- Keeps fingers and stones out of a wheel's belt drive. It must lift off upward with belt and axle in place.
- Datum: axle centre at the large pulley's inner face; x forward, y outboard, z up.
- Large pulley with belt: radius 49, y 0 to 24; its 40 mm hub runs on to y = 33. A cap and screw on the axle, 23.5 across, reach y = −12.
- Small pulley: centre x 240, z 55, radius 27, y 0 to 24; it shifts 2 mm each way in x.
- Motor plate: x 182 to 298, face at y = 30, screw heads to y = 24. It closes that side.
- Support: a 20 mm slotted rail along x, centre y = 45, top z = 125.
- A separate floor lies at z = −54.5 back from x = 20, then rises to z = 21.5 at x = 274. It spans y = −5 to 32, but only to 23.5 in front of x = 180. Its tongue, 43 mm wide, stands in the outer wall's slot under the hub, up to z = −22.
- A battery tray stands at y = −7.5, from x 27 to 263.
- Rain, −10 to 50 °C. 10 a year.

The guard has to come off upward, so it is a hood open along its whole underside. Slots run down from the axle: 27.5 mm wide for the cap and 44 mm for the pulley's hub. The floor's tongue closes the hub's slot, but the brief's floor ends at y = −5 and leaves the bulge over the cap open below: a hole of 27.5 x 9 mm lets a finger or a stone in, 5 mm from the large pulley's face. The hood can't close it, since the cap must pass there when the hood lifts off. So the floor's designer is asked to widen the floor there to y = −16, from x = −16 to 16, which covers the bulge's whole underside.

A deep hood with a bulge and a hanger would need a costly mould, and ten a year cannot pay for one. It is sintered from PA12 powder, which needs no draft.

The walls are 2 mm. Inside, the hood clears the large belt by 3 mm and the small pulley's flanges by about 4 mm, of which the belt adjustment uses 2 mm. The inner wall stands at y = −5, which leaves 2.5 mm to the battery tray. Only the bulge over the axle's cap goes further in, and it lies behind the tray.

In front the outer wall is left out, since the motor plate closes that side. The hood's edge stops 0.5 mm short of the screw heads. With the brief's heads, 6 mm high, that would leave a slot of 6.5 mm to the plate's face, less than 10 mm from the belt, which is too wide for fingertips and small stones. So the plate's designer is asked for button heads on all its screws, at most 3.3 mm high, and the hood's front edge stands at y = 26.2. The slot is then 3.8 mm. The floor's designer is asked to move the floor's front edge out from y = 23.5 to 26.2 too. The hood would catch on the higher heads, and the belt must not run until both the screws and the floor are changed.

A 5 mm flange lies on the rail with two 5.5 mm holes 60 mm apart.

The model, in FreeCAD:

```python
"""Left belt guard, in the cart's coordinates: the brief's datum lies at x = -405, y = 90, z = 140."""

import math
import FreeCAD as App
import Part
from FreeCAD import Vector

CLEAR = {3: 3.4, 4: 4.5, 5: 5.5, 6: 6.6, 8: 9.0}
PLATE = 5
THIN = 2
BAR, HALF = 20, 10
X_REAR = -375
Y_INNER = 135
Z_GUARD = 255
WHEEL_D = 280
PLUMMER_HEIGHT = 20
AXLE_X, AXLE_Z = X_REAR - HALF - PLUMMER_HEIGHT, WHEEL_D / 2
SLEEVE_D = 23.5
MOTOR_X = -165
MOTOR_Z = 195
PULLEY_HUB = 40
MOTOR_PLATE_WIDTH = 116
GUARD_R, GUARD_Y, GUARD_FRONT_Y, GUARD_HANGER, GUARD_HOLES = (54, 33), (85, 122), 116.2, (-340, -250), (-325, -265)  # the front edge clears button heads 3.3 high by 0.5
GUARD_BULGE = 11
UP, LEFT, RIGHT = Vector(0, 0, 1), Vector(0, 1, 0), Vector(0, -1, 0)


def prism(points, along, height, corner=0):
    """An outline on a plane, extruded along the plane's normal."""
    outline = Part.Face(Part.makePolygon(points + points[:1]))
    solid = outline.extrude(along * height)
    if corner:
        edges = [e for e in solid.Edges
                 if abs((e.Vertexes[1].Point - e.Vertexes[0].Point).dot(along)) > 1e-6]
        solid = solid.makeFillet(corner, edges)
    return solid


def block(x, y, z, corner=0):
    """A block between pairs of limits, with round upright corners."""
    points = [Vector(x[0], y[0], z[0]), Vector(x[1], y[0], z[0]), Vector(x[1], y[1], z[0]), Vector(x[0], y[1], z[0])]
    return prism(points, UP, z[1] - z[0], corner)


def rod(d, start, along, length):
    return Part.makeCylinder(d / 2, length, start, along)


def holes(d, points, along=UP, depth=60):
    return [rod(d, point, along, depth) for point in points]


def span(size, middle=0):
    return middle - size / 2, middle + size / 2


def guard_outline(inset, drop, y):
    """Round both pulleys, in the cart's x and z."""
    (rear, front), cut = (r - inset for r in GUARD_R), math.tan(math.pi / 8)
    low = AXLE_Z - GUARD_R[0] - drop
    points = [(AXLE_X - rear, low), (AXLE_X - rear, AXLE_Z + cut * rear), (AXLE_X - cut * rear, AXLE_Z + rear), (MOTOR_X - cut * front, MOTOR_Z + front),
              (MOTOR_X + cut * front, MOTOR_Z + front), (MOTOR_X + front, MOTOR_Z + cut * front), (MOTOR_X + front, MOTOR_Z - GUARD_R[1] - drop), (AXLE_X + BAR, low)]
    return [Vector(x, y, z) for x, z in points]


GUARD_FLOOR, GUARD_STEP = AXLE_Z - GUARD_R[0], MOTOR_X - MOTOR_PLATE_WIDTH / 2 - THIN

(near, far), rail, cap = GUARD_Y, Z_GUARD + HALF, SLEEVE_D + 4

part = prism(guard_outline(0, 0, far), RIGHT, far - near, corner=6)
part = part.fuse(block(span(cap + 2 * THIN, AXLE_X), (near - GUARD_BULGE, near), (GUARD_FLOOR, AXLE_Z + cap / 2 + THIN)))
part = part.fuse(block(GUARD_HANGER, (far - THIN, Y_INNER - HALF), (MOTOR_Z, rail)))
part = part.fuse(block(GUARD_HANGER, (far - THIN, Y_INNER + HALF), (rail, rail + PLATE), corner=2))
part = part.removeSplitter()
part = part.cut(prism(guard_outline(THIN, BAR, far - THIN), RIGHT, far - near - 2 * THIN, corner=4))
part = part.cut(block((GUARD_STEP, 0), (GUARD_FRONT_Y, far), (GUARD_FLOOR, rail)))
for d, y in ((cap, (near - GUARD_BULGE + THIN, near + THIN)), (PULLEY_HUB + 4, (far - THIN, far))):
    part = part.cut(rod(d, Vector(AXLE_X, y[0], AXLE_Z), LEFT, y[1] - y[0]))
    part = part.cut(block(span(d, AXLE_X), y, (GUARD_FLOOR, AXLE_Z)))
for hole in holes(CLEAR[5], [Vector(x, Y_INNER, rail) for x in GUARD_HOLES]):
    part = part.cut(hole)

result = part.removeSplitter()
Part.show(result)
```
